Operators have to see from the aisle whether a valve is open, with no power. Your part shows them. Take the top of the actuator's cover as zero. The valve's stem ends below it in a flat shoulder at −56 mm with an M5 male tip, 12 mm long, when the valve is shut; it rises 8 mm to open.

On the cover sits a clear cap with a 10 mm bore, from −8 mm up to a closed roof at +11 mm. Almost nothing should show when shut, and the part must never touch the roof. It carries no load but must not shake loose over 100,000 strokes. The air around it is clean. We need one per valve, 600 a year.

There is no load, so colour and bonding decide the material: red PVC rod, which is red right through and takes adhesive well.

Rod of 9 mm is used at its own size, so only the ends are faced and chamfered. It has 0.5 mm all round in the cap and fills most of the window.

The length is 57 mm, from the stem's shoulder at −56 mm to +1 mm. When shut, 1 mm of red shows; when open, 9 mm, with 2 mm left under the roof.

An M5 thread, 14 mm deep, takes the stem's 12 mm tip, so the rod seats on the shoulder before the tip reaches the bottom. The wall round the thread is 2 mm. Adhesive on the thread keeps it from working loose.

The model, in CadQuery:

```python
"""Indicator rod, drawn upwards from its foot at z = 0, which seats on the stem's shoulder, 56 mm below the top of the cover.

Names in _Z are heights above the valve's mounting face; CAP_Z is the top of the cover.
"""

import cadquery as cq

TOP_Z = 272
SEAT_Z = 69
FLOOR_Z = 183
CREEP_GAP = 4  # room left under the shut piston
EDGE = 0.5
M5 = (5, 0.8)
PLUG_H = 26
DISC_T = 8
BOSS_H = 1
WELL_H = 8
HUB_H = 17
PISTON_Z = FLOOR_Z - WELL_H + CREEP_GAP
STEM_THREAD_L = 21
TIP_L = 12
STEM_Z = SEAT_Z + PLUG_H + DISC_T
STEM_L = PISTON_Z - STEM_Z
TIP_AT = STEM_L + HUB_H + STEM_THREAD_L
ROD_D = 9
ROD_TAP = TIP_L + 2
CAP_Z = TOP_Z + BOSS_H
ROD_Z = STEM_Z + TIP_AT
ROD_L = CAP_Z + 1 - ROD_Z


def tap_drill(thread):
    return round(thread[0] - thread[1], 1)


def drill_depth(thread, tapped):
    return tapped + 2.5 * thread[1]


def tapped_hole(body, thread, depth):
    """A blind thread with its tap drill's run-on, up into the bottom face."""
    for d, length in ((thread[0], depth), (tap_drill(thread), drill_depth(thread, depth))):
        body = body.faces("<Z").workplane(origin=(0, 0, 0)).hole(d, length)
    return body


rod = (
    cq.Workplane("XY")
    .circle(ROD_D / 2)
    .extrude(ROD_L)
    .faces("<Z or >Z")
    .edges()
    .chamfer(EDGE)
)
rod = tapped_hole(rod, M5, ROD_TAP)

result = rod
```
